Eighty a year are needed of the post that holds a hand grip over the moving table of a bench instrument. The grip is a round bar, Ø19 and 95 mm long, pointing forward from the post, with an M6 thread in its end; its axis lies 58 mm above a 5 mm thick aluminium bar, which is drilled for two M4 screws from below, 9 mm to each side of the grip's axis. A resting hand presses down with 50 N at the grip's middle, the grip must not work loose as it is twisted, and nothing may stand out behind the post.

The hand's 50 N acts 47.5 mm in front of the post and tips it forward, so the foot decides the thickness. I mill the post from aluminium 6061-T6, 30 mm wide and 10 mm thick.

- **Foot screws:** they stand 5 mm behind the front edge, so each takes 50 × 47.5 / (2 × 5) = 240 N. An M4 thread, tapped 9 mm deep, carries that easily.
- **Bending:** 50 × 52.5 N·mm on the section between the threads gives about 7 MPa.

The top is rounded about the grip's axis with 15 mm radius, so no corner meets the hand. The grip's M6 screw comes from behind, and its head is countersunk flush.

Against twisting, an M3 grub screw goes down from the top onto the M6 screw and keeps it from turning in the post. That alone doesn't hold the grip, which could still unscrew from the M6 thread, so I fit the screw into the grip with medium-strength thread locker. Grip and screw then hold together as one, and the grub screw, tightened last, keeps both from turning. With the grub screw backed off, hand tools still undo the joint. The grub screw's hole lies 4 mm behind the front face, clear of the countersink.

The model, in CadQuery:

```python
"""Upright. About the handle; y = 0 on its front face."""

import cadquery as cq

PITCH = {2: 0.4, 2.5: 0.45, 3: 0.5, 4: 0.7, 5: 0.8, 6: 1}
CLEAR = {2: 2.4, 2.5: 2.9, 3: 3.4, 4: 4.5, 5: 5.5, 6: 6.6}
SHAFT_Z = 134
HOUSING_SOLE = 21  # the top of the bar under the post lies this far below SHAFT_Z
HANDLE_Z = 171
UPRIGHT_W = 30
UPRIGHT_T, UPRIGHT_SCREWS, UPRIGHT_GRUB = 10, 9, 4
BAR_TOP = SHAFT_Z - HOUSING_SOLE


def tap(body, size, depth, plane, points):
    """Blind threads; the core drill goes three pitches deeper."""
    mouths = plane.pushPoints(points)
    thread = mouths.circle(size / 2).extrude(depth)
    core = mouths.circle((size - PITCH[size]) / 2).extrude(depth + 3 * PITCH[size])
    return body.cut(thread).cut(core)


def countersink(body, size, plane):
    """For ISO 10642 heads."""
    return body.copyWorkplane(plane).cskHole(CLEAR[size], 2 * 1.12 * size, 90)


upright = (
    cq.Workplane("XZ")
    .moveTo(-UPRIGHT_W / 2, 0)
    .lineTo(-UPRIGHT_W / 2, BAR_TOP - HANDLE_Z)
    .lineTo(UPRIGHT_W / 2, BAR_TOP - HANDLE_Z)
    .lineTo(UPRIGHT_W / 2, 0)
    .threePointArc((0, UPRIGHT_W / 2), (-UPRIGHT_W / 2, 0))
    .close()
    .extrude(-UPRIGHT_T)
)
upright = countersink(upright, 6, cq.Workplane("ZX", origin=(0, UPRIGHT_T, 0)))

# a grub screw locks the handle's screw, which goes into the handle with thread locker
grub = cq.Workplane("XY", origin=(0, UPRIGHT_GRUB, 0)).circle(3 / 2).extrude(UPRIGHT_W / 2)
upright = upright.cut(grub)

upright = tap(
    upright,
    4,
    9,
    cq.Workplane("XY", origin=(0, UPRIGHT_T / 2, BAR_TOP - HANDLE_Z)),
    [(-UPRIGHT_SCREWS, 0), (UPRIGHT_SCREWS, 0)],
)

result = upright
```
